Adhesive flow is shut off where a steel stem meets this part, which also carries the dispensing tip. It wears, so users replace it with a spanner. The adhesive may touch neither aluminium nor ordinary rubber.

Datum: the joint face under the valve's body, 27.5 mm in diameter.
- Above: M16 x 1 socket, threaded for 7 mm, then 15 mm wide to 8.6 mm, where a 12 x 1.5 O-ring is squeezed.
- The stem's end is 3.4 mm thick with a 118° point; shut, its tip is 9 mm below the datum. It lifts up to 2.5 mm.
- A stem guide, 9.04 mm across and 6 mm long, is pressed in, standing on the datum level.
- Below: tip adapter with an M5 thread 5 mm long and a sealing face 10.4 mm across.
- Closing force: 48 N from a spring plus up to 188 N from air.
- 500 a year.

A hard stem seals best on a softer seat, and acetal suits the adhesive and turns cleanly, so seat, thread and outlet are one acetal piece.

The seat is the cone left by a 118° drill point at the end of a 6.8 mm bore. It matches the stem without a special tool. Its 1.6 mm outlet and the 3.4 mm stem leave a contact ring of 7.1 mm² in plan. At 236 N that is 33 MPa. Acetal takes this briefly but creeps under it, so seat life has to be tested.

Above the datum a spigot carries the M16 x 1 thread, and its plain nose reaches 7.4 mm to squeeze the O-ring. Its 9 mm bore holds the guide by 0.04 mm of interference.

Below, a neck 10.4 mm in diameter ends at 18 mm with the M5 thread and the adapter's sealing face. Two flats, 24 mm apart, take the spanner.

The part in CadQuery (millimetres):

```python
"""Valve seat."""

import math
import cadquery as cq

COUPLER_L = 10.5
FLUID_L = 31.5
SEAT_L = 12.5
NECK_END = 18
STEM_TIP = -51


def tan(degrees):
    return math.tan(math.radians(degrees))


def spigot(z, way):
    """Corners of an M16 x 1 spigot on the face at z, from its root: relief, thread, and the nose that squeezes an O-ring 12 x 1.5."""
    return [(r, z + way * h) for r, h in ((7.25, 0), (7.25, 2), (8, 2), (8, 5.3), (7.3, 6), (7.3, 7.4))]


SEAT_RISE = tan(31)  # stem and seat meet on a 118 degree cone
SEAT_Z = -COUPLER_L - FLUID_L
SEAT_EDGE = STEM_TIP + 0.5 * SEAT_RISE - SEAT_Z
SEAT_BORE = 6.8
SEAT_CONE = SEAT_EDGE + (SEAT_BORE / 2 - 0.8) * SEAT_RISE
OUTLET_THREAD, OUTLET_DEEP = 5.8 - NECK_END, 7 - NECK_END  # M5 for the Luer lock adapter
SEAT_PROFILE = [(4.8, -NECK_END), (5.2, 0.4 - NECK_END), (5.2, -SEAT_L), (13.25, -SEAT_L), (13.75, 0.5 - SEAT_L), (13.75, 0), *spigot(0, 1)]

part = (
    cq.Workplane("XZ")
    .polyline([(0.8, OUTLET_DEEP), (2.1, OUTLET_DEEP), (2.1, OUTLET_THREAD), (2.5, OUTLET_THREAD), (2.5, -NECK_END), *SEAT_PROFILE,
               (4.5, 7.4), (4.5, 0), (SEAT_BORE / 2, 0), (SEAT_BORE / 2, SEAT_CONE), (0.8, SEAT_EDGE)])
    .close()
    .revolve(360, (0, 0), (0, 1))
)

# spanner flats
flats = (
    cq.Workplane("XY")
    .workplane(offset=-SEAT_L)
    .pushPoints([(0, -15), (0, 15)])
    .rect(30, 6)
    .extrude(6)
)

result = part.cut(flats)
```
